Two circuit boards sit above the motors of a pipe crawler, between two rows of running gears. Design the piece that carries them and keeps every lead, the thinnest 1 mm, out of the gears.

Datum: the front support screw, on the supports' top face; x runs rearward. M3 threads lie at (0, 0) and (89, ±8). The boards are 84 x 48 mm centred at x = 49 and 58 x 48 mm at x = -27, with M3 holes 4 mm in from their edges and undersides 6 mm above the datum. The gears begin 33 mm each side of the centre line; only two pairs of bevel gears, from x = 111 on, lie nearer in, and the higher pair, at x = 135, has its tops 0.8 mm below the datum. The roof is 16.5 mm up; ahead of x = -54 it rounds down, to a radius of 14 mm, into a 45° slope. The hull's rear wall is at x = 158.5. A bundle of leads 12 mm wide enters from the rear on the centre line, 12 mm up. The leads to the motors' front ends and to the nose leave at the front, past the foremost gears. The piece slides in from the side. Dry gas inside; 100 a year.

The boards weigh little, so the real job is to be a fence. I fold a trough from 2 mm 5052, which bends to an inner radius of one thickness without trouble and needs no tooling at 100 a year.

It is 64 mm wide, 1 mm clear of the gears on each side, and 204 mm long. The side and rear walls stand 16.1 mm high. That leaves 0.4 mm under the roof, less than the thinnest lead, and still lets the tray slide in. Above its bend the rear wall stops 0.4 mm short of the side walls, so the corners need no welding. Only the small bend reliefs at their feet stay open. Each leaves a hole 2 mm square, which would pass the thinnest lead, so both are closed with neutral-curing silicone, flush underneath, before the tray goes in. The front upper corners are cut back, 4 mm long and 1 mm deep, because the roof curves down there. At the tray's end the roof has come down only 0.7 mm, so a plain cut of 6 mm would leave up to 5.7 mm, and a lead could climb over it. This one leaves less than 0.8 mm.

The front end is open for the leads to the motors and the nose, and no wall there holds them off the foremost gears. A tie does, through a hole of 4 mm in the floor, on the centre line and 5 mm from the front edge. The front board covers that hole, so thread the tie before the tray goes in, and set it in silicone, which closes the hole round it. Draw the leads' slack back into the trough. Tie the leads together just ahead of the tray and tie the bundle to that hole, with at most 45 mm of lead free from the tie to each motor, and the leads to the nose drawn straight.

The rear leads pass a notch of 18 x 8 mm, wide enough for a rubber grommet round the bundle. Eight holes of 4.2 mm take clinched standoffs, so no loose nuts lie over the motors. Three clearance holes meet the supports. The floor is closed under the boards. Two windows of 36 x 28 mm there would save 11 g, but the boards stand 4 mm over the floor, so a lead could slip under them, through a window and out to the gears below the tray's walls.

CAD program (FreeCAD, mm):

```python
"""Tray. Its origin lies 36 mm behind the brief's datum, at the same height; CEILING and TRAY_Z are counted from 24 mm below that."""

import FreeCAD as App
import Part
from FreeCAD import Vector

CLEAR = {2: 2.4, 2.5: 2.9, 3: 3.4, 4: 4.5, 5: 5.5, 6: 6.6}  # ISO 273, medium
CEILING = 40.5
SADDLE_X = -36
TRAY_Z, TRAY_T, TRAY_ENDS, TRAY_HALF, TRAY_CORNER = 24, 2, (-94.5, 109.5), 32, (4, 1)  # a trough that keeps boards and leads from the gears; length and depth of its corners' cut
TRAY_GAP = 0.4
TRAY_NOTCH = (18, 8, 4)
TRAY_HIGH, TRAY_FLOOR_END, TRAY_FLOOR_HALF = CEILING - TRAY_GAP - TRAY_Z, TRAY_ENDS[1] - 2 * TRAY_T, TRAY_HALF - 2 * TRAY_T
TRAY_SCREWS = [(53, -8), (53, 8), (SADDLE_X, 0)]
STANDOFF_D = 4.2
TRAY_TIE_AT, TRAY_TIE_D = (TRAY_ENDS[0] + 5, 0), 4  # holds the leads that leave at the front off the gears
DRIVE_BOARD, DRIVE_BOARD_X = (84, 48), 13
CONTROL_BOARD, CONTROL_BOARD_X = (58, 48), -63
X = Vector(1, 0, 0)
Y = Vector(0, 1, 0)
Z = Vector(0, 0, 1)
XZ = App.Rotation(X, 90)  # profile's x and y become x and z
YZ = App.Rotation(Vector(1, 1, 1), 120)  # profile's x and y become y and z


def corners(size, inset, x=0):
    """Four mounting holes, inset from the corners of a rectangle about (x, 0)."""
    return [(x + sx * (size[0] / 2 - inset), sy * (size[1] / 2 - inset)) for sx in (-1, 1) for sy in (-1, 1)]


def placed(face, origin, turn):
    return face.transformed(App.Placement(origin, turn).toMatrix())


def bore(points, d, depth):
    return [Part.makeCylinder(d / 2, depth, Vector(x, y, TRAY_T - depth)) for x, y in points]


def polygon(points):
    return Part.Face(Part.makePolygon([Vector(x, y, 0) for x, y in points + points[:1]]))


def rounded(length, width, radius, at=(0, 0)):
    a, b = length / 2 - radius, width / 2 - radius
    arcs = [
        Part.makeCircle(radius, Vector(at[0] + sx * a, at[1] + sy * b, 0), Z, start, start + 90)
        for sx, sy, start in [(1, 1, 0), (-1, 1, 90), (-1, -1, 180), (1, -1, 270)]
    ]
    edges = []
    for arc, following in zip(arcs, arcs[1:] + arcs[:1]):
        edges += [arc, Part.makeLine(arc.Vertexes[-1].Point, following.Vertexes[0].Point)]
    return Part.Face(Part.Wire(edges))


BOARD_POSTS = corners(DRIVE_BOARD, 4, DRIVE_BOARD_X) + corners(CONTROL_BOARD, 4, CONTROL_BOARD_X)


def tray_sides(flat, half):
    """The tray along its length, half wide to each side; from flat on, past their bends, its walls reach on to the rear wall."""
    (front, rear), (long, deep) = TRAY_ENDS, TRAY_CORNER
    side = [(front, half - deep), (front + long, half), (rear, half), (rear, flat), (TRAY_FLOOR_END, flat)]
    return polygon(side + [(x, -y) for x, y in side[::-1]])


def tray_notch(top):
    """The notch in a wall that ends at top."""
    wide, deep, radius = TRAY_NOTCH
    return rounded(wide, 2 * deep, radius, (0, top))


def tray_rear_wall(bend, flat, top):
    """Across the tray: it is bent between bend and flat, and beyond that reaches on to the side walls."""
    wide = TRAY_HALF - TRAY_T - TRAY_GAP
    side = [(TRAY_FLOOR_HALF, bend), (TRAY_FLOOR_HALF, flat), (wide, flat), (wide, top)]
    wall = polygon(side + [(-y, z) for y, z in side[::-1]])
    return wall.cut(tray_notch(top)).Faces[0]


def channel(half):
    """Section of the tray's floor between two walls, bent to a radius of one thickness."""
    high = 3 * TRAY_HIGH
    outside = rounded(2 * half, high, 2 * TRAY_T, (0, high / 2))
    inside = rounded(2 * (half - TRAY_T), high, TRAY_T, (0, TRAY_T + high / 2))
    return outside.cut(inside).Faces[0]


rear = placed(channel(TRAY_HALF), Vector(TRAY_FLOOR_END - TRAY_FLOOR_HALF, -TRAY_HALF, 0), XZ).extrude(Y * (2 * TRAY_HALF))
rear_wall = placed(tray_rear_wall(0, 2 * TRAY_T, TRAY_HIGH), X * TRAY_FLOOR_END, YZ).extrude(X * (2 * TRAY_T))
rear = rear.common(rear_wall)

tray = placed(channel(TRAY_HALF), X * TRAY_ENDS[0], YZ).extrude(X * (TRAY_ENDS[1] - TRAY_ENDS[0]))
sides = placed(tray_sides(2 * TRAY_T, TRAY_HIGH), Y * (-2 * TRAY_HALF), XZ).extrude(Y * (4 * TRAY_HALF))
tray = tray.common(sides)
tray = tray.fuse(rear).removeSplitter()  # the bend reliefs at its feet are closed with silicone

holes = bore(BOARD_POSTS, STANDOFF_D, TRAY_T)  # self-clinching standoffs M3
holes += bore(TRAY_SCREWS, CLEAR[3], TRAY_T)
holes += bore([TRAY_TIE_AT], TRAY_TIE_D, TRAY_T)

result = tray.cut(holes)
Part.show(result)
```
